Bracket for the inboard side of a gearbox that hangs under a robot's main circuit board. It is fitted from above, before the gearbox.

Positions in mm from the wheel axle, x rearward, z up:
- Main board: 1.6 thick, top face at z 15.2, with a plated slot 12.1 long and 1.85 wide, round-ended, centred at x -20.6. The bracket is soldered into it once the gearbox is bolted on.
- Gearbox: flat face with two M3 holes at (-20.6, ±8.75).
- Floor pan: top at z -15.4. Two ribs on it, 12 long and 1.84 apart, rise to z -11.7 (outboard) and -12.4 (inboard) and can steady the bracket sideways.

A hand leaning on the robot makes the gearbox pull this bracket down with 17 N. Knocks on the wheel push it sideways. The robot is used indoors, and 10,000 brackets are wanted each year.

The load pulls down and the bracket comes in from above, so a T does the work: its stem drops through the slot and its arms rest on the board. It is routed from 1.6 mm FR4, which suits the 1.85 slot and matches the board in stiffness and expansion.

The stem is 11 wide, which leaves about 0.1 at each end against the slot's rounded ends. The head is 17 wide. Small round reliefs under the arms clear the router's corner radius, so the arms sit flat. About 1.8 of each arm bears on the board: 17 / (2 × 1.8 × 1.6) = 3 MPa. The arms hold only against the pull down; solder in the plated slot keeps the bracket from lifting. The program draws bare FR4, which takes no solder: before it is made, each face must get a tinned copper land 10 wide, from z 13.6 to 17, which stays 0.5 clear of the stem's routed edges.

Below the gearbox's two 3.2 holes the stem runs on to z -13.8. Its foot reaches 2.1 below the top of the outboard rib and 1.4 below the inboard one, so side knocks go into the floor pan as well as the board. It stops 1.6 above the floor and never props the board up. Rounded corners help it to enter.

CAD program (FreeCAD, mm):

```python
"""Inner motor plate, drawn flat: X is rearward and Y up from the wheel axle, Z is the thickness.

The heights among the constants count from the ground, 33 below the axle.
"""

import math

import FreeCAD as App
import Part
from FreeCAD import Vector

tyre_d = 66
axle_z = tyre_d / 2
caster_height = 20
pcb = 1.6
nylon_length = 25
m3_hole = 3.2
line_z = caster_height
main_z = line_z + pcb + nylon_length
main_top = main_z + pcb
mount_x = -20.6
mount_pitch = 17.5
plate_top = 52
plate_r = 1.5
plate_foot = 19.2  # the stem's end, down between the floor pan's ribs
inner_stem, inner_head = 11, 17
corner_relief = 0.6


def mount_holes():
    return [(mount_x, y) for y in (-mount_pitch / 2, mount_pitch / 2)]


def inner_plate_outline():
    """A T that drops through the main board, relieved under its arms."""
    stem, head = inner_stem / 2, inner_head / 2
    r, c = plate_r, corner_relief
    k = r * (1 - math.sqrt(0.5))  # from a corner to the middle of its arc, along each axis

    def point(u, z):
        return Vector(mount_x + u, z - axle_z, 0)

    def line(a, b):
        return Part.LineSegment(point(*a), point(*b)).toShape()

    def arc(a, b, c):
        return Part.Arc(point(*a), point(*b), point(*c)).toShape()

    edges = [
        line((-stem + r, plate_foot), (stem - r, plate_foot)),
        line((-head + r, plate_top), (head - r, plate_top)),
    ]
    for s in (1, -1):
        edges += [
            arc((s * (stem - r), plate_foot), (s * (stem - k), plate_foot + k), (s * stem, plate_foot + r)),
            line((s * stem, plate_foot + r), (s * stem, main_top)),
            arc((s * stem, main_top), (s * (stem + c), main_top + c), (s * (stem + 2 * c), main_top)),
            line((s * (stem + 2 * c), main_top), (s * head, main_top)),
            line((s * head, main_top), (s * head, plate_top - r)),
            arc((s * head, plate_top - r), (s * (head - k), plate_top - k), (s * (head - r), plate_top)),
        ]
    return Part.Face(Part.Wire(Part.sortEdges(edges)[0]))


def inner_plate_holes():
    return [(x, y, m3_hole) for x, y in mount_holes()]


outline = inner_plate_outline()
holes = inner_plate_holes()

part = outline.extrude(Vector(0, 0, pcb))
for x, y, d in holes:
    part = part.cut(Part.makeCylinder(d / 2, pcb + 2, Vector(x, y, -1)))

result = part
Part.show(result)
```
